In a dock's bay, this mouthpiece joins a suction pipe to the dust outlet of a parked robot vacuum. Datum: the robot's upright axis, at the bay floor. The robot is a cylinder of about 141 mm radius that leans in by 0.6° toward the top; from 61 mm up, its top edge is rounded by 22 mm. Its outlet lies in its rear, 77.8 to 106.2 mm left of the axis and 45.3 to 62 mm up. The bay's back wall is a cylinder of 230 mm radius whose axis lies 84 mm nearer the bay's mouth; it too leans in by 0.6° toward the top. The pipe, 34 mm outside, comes through that wall 92 mm to the left and 44 mm up, and ends 5 mm short of the robot. The robot backs in on its own and stops within a millimetre or two; it must not be pushed off its charging pins. Suction reaches 15 kPa. Yearly need: 200,000.

The robot arrives a little differently each time, so the seal must give way easily. I mould a rubber snout of EPDM, 48 x 48 mm with round corners, whose back follows the bay's wall and is glued there. Its front follows the robot at a distance of 4 mm, so the thick part never touches and the folded lip has room.

Only a lip 1 mm thick crosses that gap. It reaches 2.8 mm into the robot, so it is still pressed by at least 1 mm when the robot stops 2 mm early. With a reach of 0.8 mm it would then stand up to 0.9 mm clear, and the suction would draw in room air.

The lip flares outward by 30°, so that it bends and the suction presses it on; rubber gives enough to strip it from the mould. A straight lip on a front 2 mm from the robot would meet it edge on at top and bottom, and might take nearly 20 N to buckle. This one is at least 7.9 mm long there instead of 2.8 mm, so even if its edge stuck, it would buckle at about 20 x (2.8 / 7.9)² = 2.5 N. The sides and the corners, which must stretch as the lip folds, add to that; the whole push is to be measured on the first mouldings. Whether it stays tight at 15 kPa is to be tested.

The lip meets the robot about 9 mm outside its outlet on either side, but only 66.9 - 62 = 4.9 mm above it, so the robot must stand at the right height. Behind it a 33.2 mm bore stretches over the 34 mm pipe and seals without a clamp.

CAD program (CadQuery, mm):

```python
"""Dust port. A rubber snout that stands 4 clear of the docked robot; only its thin, flared lip is pressed, by 2.8.
x runs to the robot's left and y toward the bay's back wall. The robot's axis stands at x = 0, y = -56.5, and the bay floor lies at z = 15."""

import math
import cadquery as cq

DRAFT = 0.6
BODY_R = 141.5
SKIRT_Z, DECK_Z, SHOULDER = 15, 83, 22
BAY_W, BAY_Z, BAY_BACK, BAY_CORNER_Y = 300, (15, 120), 89, 35
DOCKED_Y = -56.5
PORT_X = 92
PORT_Z = 59
SNOUT_X = 95
PORT_SIZE = 48
DUCT_D = 34
FRONT_GAP, LIP_REACH, LIP_T = 4, 2.8, 1  # the front's distance from the robot, and how far the lip reaches into it
LIP_AZ, LIP_FLARE = 138, 30  # the mouth's middle, counted from the robot's front toward its left, and the lip's slope
LEAN = math.tan(math.radians(DRAFT))


def polar(r, angle):
    return r * math.cos(math.radians(angle)), r * math.sin(math.radians(angle))


def around(r, azimuth):
    return polar(r, azimuth - 90)


def rect(width, height, r, grow=0):
    return cq.Sketch().rect(width + 2 * grow, height + 2 * grow).vertices().fillet(r + grow)


def turned(points, origin):
    """Revolves an (r, z) outline about an upright axis."""
    return cq.Workplane("XZ", origin=origin).polyline(points).close().revolve(360, (0, 0, 0), (0, 1, 0))


def side_radius(z):
    return BODY_R - (z - SKIRT_Z) * LEAN


BAY_R = ((BAY_W / 2 - 2) ** 2 + (BAY_BACK - BAY_CORNER_Y) ** 2) / (2 * (BAY_BACK - BAY_CORNER_Y))


def bay_wall_face():
    """All that lies ahead of the bay's back wall."""
    height = BAY_Z[1] - BAY_Z[0]
    return turned(
        [(0, 0), (BAY_R, 0), (BAY_R - height * LEAN, height), (0, height)],
        (0, BAY_BACK - BAY_R, BAY_Z[0]),
    )


def docked_robot(inset):
    """The body's round outside, or what lies this far inside it."""
    top = DECK_Z - inset
    return (
        turned(
            [(0, SKIRT_Z), (BODY_R - inset, SKIRT_Z), (side_radius(top) - inset, top), (0, top)],
            (0, DOCKED_Y, BAY_Z[0]),
        )
        .faces(">Z")
        .edges()
        .fillet(SHOULDER - inset)
    )


def flared_lip():
    """Widens toward the robot all round; its root stands 0.3 deep in the thick front, just outside the opening."""
    ahead = cq.Plane(origin=(0, DOCKED_Y, PORT_Z), xDir=(*polar(1, LIP_AZ), 0), normal=(*around(1, LIP_AZ), 0))
    flare, levels = math.radians(LIP_FLARE), (BODY_R + 5, BODY_R - 11)

    def funnel(thickness):
        rows = [(r, thickness / math.cos(flare) + (levels[0] - r) * math.tan(flare)) for r in levels]
        sections = [rect(52, 38.6, 7, grow).moved(cq.Location((0, 0, r))) for r, grow in rows]
        return cq.Workplane(ahead).placeSketch(*sections).loft(ruled=True)

    return (
        funnel(LIP_T)
        .cut(funnel(0))
        .intersect(docked_robot(-FRONT_GAP - 0.3))
        .cut(docked_robot(LIP_REACH))
    )


mouth = cq.Workplane("XZ", origin=(SNOUT_X, 0, PORT_Z))
opening = mouth.placeSketch(rect(PORT_SIZE, PORT_SIZE, 11, -4.5)).extrude(-55)
duct = cq.Workplane("XZ", origin=(PORT_X, 0, PORT_Z)).circle((DUCT_D - 0.8) / 2).extrude(-90)

result = (
    mouth.placeSketch(rect(PORT_SIZE, PORT_SIZE, 11))
    .extrude(-80)
    .cut(docked_robot(-FRONT_GAP))
    .intersect(bay_wall_face())
    .cut(opening)
    .union(flared_lip())
    .cut(duct)
)
```
